This part carries one 200 mm, 53 g silicon wafer at up to 120 °C on a robot's wrist, by weight and friction alone. From the centre of the wrist's screw circle, with y forward, the wafer's centre is at y 235; three M3 screws sit on that 27.5 mm circle, 120° apart with one straight back, under a 48 mm clamp disc, and the part must turn 15° either way about that centre before clamping. Lift pins inside an 80 mm circle about the wafer's centre must pass as it draws back, and the cassette allows 150 mm of width, 4 mm of height and nothing beyond 5 mm inside the far rim. Loaded sag plus flatness error may reach 0.5 mm and mass 160 g; 20 N down on one tip must not bend it for good, a crash must not shatter it, and no bare metal may touch the wafer. 300 are needed a year.

Stiffness at low mass decides this part. At 160 g an aluminium plate is over twice as stiff as a titanium one, and unlike alumina it doesn't shatter, so I mill it from stress-relieved 6061-T6 and anodise it.

Two 20 mm tines, 96 mm apart, pass the pins with 8 mm to spare on each side. They end at y 296.5, about 10 mm inside the rim. The plate is 3.4 mm thick and tapers to 2.0 mm under the last 180 mm, which takes 14 g off the far end and keeps the wafer face flat. I estimate 0.41 mm of loaded sag, to be tested; flatness may add 0.05 mm.

Corner radii of 39 mm lead the tines into the shoulder, which also has three 3 mm holes. A 20 N push gives 98 MPa at a tine's root, against 276 MPa yield. The 51 mm tang carries the whole disc, and its three 3.4 mm arc slots give 20° of aim to each side. Edges are rounded to 0.3 mm, except where the tips are bevelled to slide under a wafer; those are broken by hand.

The part in CadQuery (millimetres):

```python
"""Fork."""

import math

import cadquery as cq

THICKNESS = 3.4
TIP_THICKNESS = 2.0
TAPER_L = 180
EDGE_R = 0.3  # edges of both faces are eased against chipping and particles
TANG_R = 25.5
SLOT_PCD = 27.5
SLOT_W = 3.4  # ISO 273 medium clearance for M3
SLOT_COUNT = 3
SLOT_FIRST = 270  # the first slot lies straight back
YAW = 20  # setting to each side
LENGTH = 322
WIDTH = 136
TINE_W = 20
GAP = WIDTH - 2 * TINE_W
TIP_Y = LENGTH - TANG_R
TAPER_Y = TIP_Y - TAPER_L
TAPER_RISE = THICKNESS - TIP_THICKNESS
TIP_CHAMFER = 2.5
TIP_R = 0.5  # upright corners of the tips
BEVEL_L = 1.5  # lead-in across each tip, on the wafer face
BEVEL_ANGLE = 30
BEVEL_DROP = BEVEL_L * math.tan(math.radians(BEVEL_ANGLE))
OPENING_Y = 69
OPENING_R = 39
REAR_R = 136
REAR_CENTRE_Y = 167
CORNER_R = 13
NECK_R = 2.5
HOLE_D = 3.0
MIDDLE_HOLE_Y = 36.5
OUTER_HOLE_X = 57
OUTER_HOLE_Y = 48.5
HOLES = [(-OUTER_HOLE_X, OUTER_HOLE_Y), (0, MIDDLE_HOLE_Y), (OUTER_HOLE_X, OUTER_HOLE_Y)]


def fork_blank():
    """The fork's plan at full thickness, without holes and slots."""
    # Shoulder and tines
    corner_y = REAR_CENTRE_Y - math.sqrt(REAR_R**2 - (WIDTH / 2) ** 2)
    blank = (
        cq.Workplane("XY")
        .moveTo(-WIDTH / 2, corner_y)
        .threePointArc((0, REAR_CENTRE_Y - REAR_R), (WIDTH / 2, corner_y))
        .lineTo(WIDTH / 2, TIP_Y)
        .lineTo(-WIDTH / 2, TIP_Y)
        .close()
        .extrude(THICKNESS)
    )
    blank = blank.edges("|Z").edges("<Y").fillet(CORNER_R)
    blank = blank.edges("|Z").edges(">Y").chamfer(TIP_CHAMFER)
    # Opening
    opening = (
        cq.Workplane("XY")
        .center(0, OPENING_Y)
        .rect(GAP, TIP_Y, centered=(True, False))
        .extrude(THICKNESS)
        .edges("|Z")
        .fillet(OPENING_R)
    )
    blank = blank.cut(opening)
    blank = blank.edges("|Z").filter(lambda e: e.Center().y > REAR_CENTRE_Y).fillet(TIP_R)
    # Tang
    tang = (
        cq.Workplane("XY")
        .circle(TANG_R)
        .extrude(THICKNESS)
        .union(
            cq.Workplane("XY")
            .rect(2 * TANG_R, MIDDLE_HOLE_Y, centered=(True, False))
            .extrude(THICKNESS)
        )
    )
    blank = blank.union(tang)
    return blank.edges("|Z").filter(lambda e: TANG_R < e.Center().y < MIDDLE_HOLE_Y).fillet(NECK_R)


def slot_cutter():
    """One mounting slot, about +x."""
    inner_r = (SLOT_PCD - SLOT_W) / 2
    outer_r = (SLOT_PCD + SLOT_W) / 2
    c, s = math.cos(math.radians(YAW)), math.sin(math.radians(YAW))
    return (
        cq.Workplane("XY")
        .moveTo(inner_r * c, -inner_r * s)
        .threePointArc((inner_r, 0), (inner_r * c, inner_r * s))
        .tangentArcPoint((outer_r * c, outer_r * s), relative=False)
        .threePointArc((outer_r, 0), (outer_r * c, -outer_r * s))
        .tangentArcPoint((inner_r * c, -inner_r * s), relative=False)
        .close()
        .extrude(THICKNESS)
    )


fork, slot = fork_blank(), slot_cutter()
# Mounting slots
for i in range(SLOT_COUNT):
    fork = fork.cut(slot.rotate((0, 0, 0), (0, 0, 1), SLOT_FIRST + i * 360 / SLOT_COUNT))
# Shoulder holes
fork = fork.cut(cq.Workplane("XY").pushPoints(HOLES).circle(HOLE_D / 2).extrude(THICKNESS))
# Taper under the tines
taper = (
    cq.Workplane("YZ")
    .polyline([(TAPER_Y, 0), (TIP_Y, 0), (TIP_Y, TAPER_RISE)])
    .close()
    .extrude(WIDTH / 2, both=True)
)
fork = fork.cut(taper)
# Eased edges, where the walls meet either face
walls = fork.faces().filter(lambda f: f.BoundingBox().zlen > TAPER_RISE + EDGE_R)
fork = walls.edges("not |Z").fillet(EDGE_R)
# Lead-in across the tips
bevel = (
    cq.Workplane("YZ", origin=(0, TIP_Y, THICKNESS))
    .polyline([(-BEVEL_L, 0), (0, -BEVEL_DROP), (0, 0)])
    .close()
    .extrude(WIDTH / 2, both=True)
)
fork = fork.cut(bevel)

result = fork
```
